Each end of a conveyor roller is set by a threaded spindle that lies in a channel of the side wall. Something fixed in that channel has to take the spindle's thrust. That is your part.

The channel is 44 mm high and 19.3 mm deep, behind a 3 mm lip with a 22 mm mouth. The lip has two 5.5 mm holes, 16 mm above and below the spindle's line. That line runs 9.65 mm behind the lip's back.

The spindle is 8 mm in diameter. Its 14 mm hexagon bears on your part 7 mm from the plane of the lip's holes, on the roller's side. On the other side the spindle ends 16 mm from that plane and needs an M8 lock nut, 6.8 mm high.

Opposite the lip is a window. Its cover is held by one M5 screw, in line with the lower lip hole, and at the tail roller it comes off whenever the belt is tensioned.

Thrust is up to 1,800 N, toward the middle of the conveyor. Surroundings are oily and wet. Make 400 a year.

The abutment is a plain block, 43.6 mm high, 19.1 mm deep and 14 mm long. It slides into the channel with 0.4 mm of play in height and 0.2 mm in depth. The 14 mm puts the hexagon's seat at its 7 mm and leaves 9 mm of spindle for the lock nut.

It is milled from S235 flat bar and zinc-plated against the wet. Steel threads also stand the cover screw being taken out at every tensioning.

An 8.3 mm bore lets the spindle turn freely. The hexagon bears on about 91 mm², so 1,800 N presses with 20 MPa.

Two M5 threads go right through, 32 mm apart. Screws through the lip hold the block, and the lower thread also takes the cover's screw from the other side. The thrust acts 9.65 mm behind the lip and tries to tip the block over its edge, 7 mm from the screws: 1,800 × 9.65 / 7 = 2,480 N, or 1,240 N for each M5.

The part in FreeCAD (millimetres):

```python
"""Abutment."""

import FreeCAD as App
import Part
from FreeCAD import Vector

PLAY = 0.4  # between sliding profiles
SIDE_T = 25
WALL = 2.7
CHANNEL_H = 44
CHANNEL_LIP = 3
CHANNEL_W = SIDE_T - WALL - CHANNEL_LIP
CHANNEL_U = CHANNEL_LIP + CHANNEL_W / 2
ABUTMENT_L, ABUTMENT_SCREW_V = 14, 16
SPINDLE_BORE = 8.3
HOLDER_H, HOLDER_BACK = CHANNEL_H - PLAY, SIDE_T - WALL - PLAY / 2
SIDES = (1, -1)  # upper, lower


def make_abutment():
    """Fixed in the channel behind the window; the spindle's hexagon bears on it.

    x runs toward the window from the lip's front face, 3 mm before the lip's back.
    y = 0 is the plane of the lip's holes, z = 0 the height of the spindle's line.
    """
    block = Part.makeBox(
        HOLDER_BACK - CHANNEL_LIP, ABUTMENT_L, HOLDER_H,
        Vector(CHANNEL_LIP, -ABUTMENT_L / 2, -HOLDER_H / 2),
    )
    holes = [
        Part.makeCylinder(
            SPINDLE_BORE / 2, ABUTMENT_L + 2,
            Vector(CHANNEL_U, -ABUTMENT_L / 2 - 1, 0), Vector(0, 1, 0),
        )
    ]
    for e in SIDES:
        # M5; the lower one also takes the cover's screw
        holes.append(
            Part.makeCylinder(2.5, HOLDER_BACK + 1, Vector(0, 0, e * ABUTMENT_SCREW_V), Vector(1, 0, 0))
        )
    return block.cut(holes)


result = make_abutment()
Part.show(result)
```
